Two sprung levers in each switch box, a door catch and a safety pawl, need the same pivot. That makes 6,000 a year, for dry indoor use.

From the wall's inner face, the stack is a nylon washer 3 mm thick with a 9 mm bore and 28 mm outside diameter, then a steel lever 3 mm thick with an 8.3 mm hole. The wall is 1.5 mm sheet steel with a 6.1 mm hole, and its outside can be reached. The pivot goes in last, from the lever's side, and is never removed. Each lever swings less than 30° and must stay free, yet flat against its washer.

The pawl gives the worst load. If someone forces the handle with the door open, it pushes sideways on the pivot with 150 N × 135 mm × 45/40 / 55 mm, about 415 N.

This pivot has to be fixed hard to thin sheet while the lever on it stays loose. A stepped rivet does both, because its shoulder takes the clamping.

The 8 mm barrel is 6.5 mm long: 3 mm of washer, 3 mm of lever and 0.5 mm of play. It passes through the washer's bore and seats on the wall, so closing the rivet cannot pinch the lever. The 6 mm tenon goes through the wall and is spun over outside into an 8 mm head.

The inner head is 16 mm across and 2 mm thick. It overlaps the lever's hole by nearly 4 mm all round and holds the lever flat to the washer.

The lever's middle is at most 5 mm from the wall, so the tenon sees 415 × 5 / 21.2 = 98 MPa in bending.

Round steps suit cold heading, and the large head takes only 8 mm of 8 mm wire. C10C is soft enough to spin over. Zinc plating is enough indoors.

The model, in CadQuery:

```python
"""Shoulder rivet."""

import cadquery as cq

SHEET = 1.5
LEVER = 3
PLAY = 0.25
SPACER = 3
PIN = 8
TENON = 6
STAKE = 1.8
PIVOT = (PIN, SPACER + LEVER + 2 * PLAY)
SHOULDER_RIVET = [PIVOT, (16, 2)]

steps = SHOULDER_RIVET
grip = SHEET

pin = cq.Workplane("XY")
z = 0
for d, length in steps:
    pin = pin.union(cq.Workplane("XY", origin=(0, 0, z)).circle(d / 2).extrude(length))
    z += length

shoulder = steps[0][0]
pin = (
    pin.faces("<Z")
    .workplane()
    .circle((shoulder - PIN + TENON) / 2)
    .extrude(grip)
    .faces("<Z")
    .workplane()
    .circle(shoulder / 2)
    .extrude(STAKE)
    .faces("<Z")
    .edges()
    .fillet(1.3)
)

result = pin
```
